Underside of a cordless kettle's jug; it hides live parts and guides the jug onto its base. Measure from the jug's axis and from the worktop, with the jug docked.

- Shell: lower edge at height 25, 160 mm across outside, 0.5 thick; its wall leans in 3.2° as it rises.
- Connector: round nose 34 mm across, ending at height 30 in a 45° mouth of radius 16.6. Three bosses for ST2.9 x 9.5 screws end at height 32, radius 27, at 0°, 120° and 240°.
- Base: flat top at 20.5; a central mound of radius 30 at 26.5 and 36.5 at 20.5. A socket 22 mm across, with a 1.5 mm chamfer, stands up to 42.
- A user may set the jug down 10 mm off centre, at any angle.
- A full jug weighs about 25 N and rests on this part.
- Leads drip inside at radius 60; that water must get out while the jug is docked.
- 200,000 a year.

Flame-retardant PP suits a cover next to live parts, and a two-plate mould can form all of it.

Round the connector a funnel opens to radius 20; it rises at 33°, from height 27, just clear of the base's mound, to 28.8. The chamfered socket has a tip radius of 9.5, so the funnel catches it from about 10 mm aside. A 45° funnel, with its upper edge at 29.8, would run 0.4 mm outside the connector's own mouth, and the socket's tip could lodge on the nose's flat end, with the jug 7.5 mm off centre and 12 mm too high. From the edge at 28.8 the socket's chamfer leads the tip in to radius 16.0 by height 30, or to 16.2 where the cover sits 0.2 mm off centre on the nose. Either way it passes the flat, which starts at 16.6, and enters the mouth. Outside the funnel a recess clears the base's mound at any angle.

The jug stands on six pads at radius 69. They are 6 mm across and 0.8 mm high, so the underside stays off the base and three 4 mm drains at radius 60 remain open. The wide circle keeps the jug steady.

At the rim a lip enters the shell with 0.2 mm of play, and a ledge covers the steel's edge. Three 3.3 mm holes take the screws through a 2 mm floor, which leaves them 7.5 mm of bite in the connector.

The model, in FreeCAD:

```python
"""Bottom cover."""

from math import cos, radians, sin, tan

import FreeCAD as App
import Part
from FreeCAD import Vector

SHEET, WALL, PLAY = 0.5, 2, 0.2  # steel, plastics, running play
CLEAR = 3.3
SHELL_R = 80
SHELL_Z = 25
CONTROL_NOSE = 17
CONTROL_FIX = 27
FUNNEL_R = 20
FUNNEL_Z = 27
COVER_LEDGE = SHELL_Z - PLAY
RECESS_Z, RECESS_R, RECESS_FOOT, DRAIN_R, DRAIN_D = 30, 33, 43, 60, 4
PAD_R, PAD_D, PAD_H = 69, 6, 0.8  # the jug stands on pads, which keep its drains open
BASE_TOP = 20.5


def section_face(points):
    """Face in the XZ plane through corners given as (x, z, fillet radius)."""
    corners = [Vector(x, 0, z) for x, z, _ in points]
    ends, arcs = [], []
    for i, (_, _, radius) in enumerate(points):
        corner = corners[i]
        if not radius:
            ends.append((corner, corner))
            continue
        back = (corners[i - 1] - corner).normalize()
        ahead = (corners[(i + 1) % len(corners)] - corner).normalize()
        half = back.getAngle(ahead) / 2
        reach = radius / tan(half)
        start, end = corner + back * reach, corner + ahead * reach
        middle = corner + (back + ahead).normalize() * (radius / sin(half) - radius)
        ends.append((start, end))
        arcs.append((i, Part.Arc(start, middle, end).toShape()))
    arcs = dict(arcs)
    edges = []
    for i, (start, _) in enumerate(ends):
        edges.append(Part.LineSegment(ends[i - 1][1], start).toShape())
        if i in arcs:
            edges.append(arcs[i])
    return Part.Face(Part.Wire(edges))


def polar(radius, start, count):
    """Points evenly spaced on a circle about the Z axis."""
    angles = [radians(start + i * 360 / count) for i in range(count)]
    return [Vector(radius * cos(a), radius * sin(a), 0) for a in angles]


lip, top, low, hole = SHELL_R - SHEET - PLAY, SHELL_Z + 4, BASE_TOP + PAD_H, CONTROL_NOSE + PLAY
points = [  # x, z, fillet radius
    (hole, RECESS_Z - 1.2, 0),  # low enough for the socket's chamfer to lead its tip past the nose's flat end
    (FUNNEL_R, FUNNEL_Z, 0),
    (FUNNEL_R + 0.8, FUNNEL_Z, 0),
    (FUNNEL_R + 1.3, RECESS_Z, 0),
    (RECESS_R, RECESS_Z, 3),
    (RECESS_FOOT, low, 3),
    (SHELL_R - 7, low, 0),
    (SHELL_R - 0.05, SHELL_Z - 2.9, 1),
    (SHELL_R, COVER_LEDGE, 0),
    (lip, COVER_LEDGE, 0),
    (lip - 0.3, top, 0),
    (lip - 1.8, top, 0),
    (lip - 2, SHELL_Z - 1.3, 1),
    (SHELL_R - 7.3, low + WALL, 0),
    (RECESS_FOOT + 0.8, low + WALL, 3),
    (RECESS_R + 0.8, RECESS_Z + WALL, 3),
    (hole, RECESS_Z + WALL, 0),
]
section = section_face(points)

pads = [
    Part.makeCone(
        PAD_D / 2, PAD_D / 2 - PAD_H * tan(radians(30)), PAD_H, p + Vector(0, 0, low), Vector(0, 0, -1)
    )
    for p in polar(PAD_R, 30, 6)
]
screws = [Part.makeCylinder(CLEAR / 2, 2 * RECESS_Z, p) for p in polar(CONTROL_FIX, 0, 3)]
drains = [Part.makeCylinder(DRAIN_D / 2, 2 * RECESS_Z, p) for p in polar(DRAIN_R, 0, 3)]

cover = section.revolve(Vector(0, 0, 0), Vector(0, 0, 1), 360)
cover = cover.multiFuse(pads).cut(screws + drains).removeSplitter()

result = cover
Part.show(result)
```
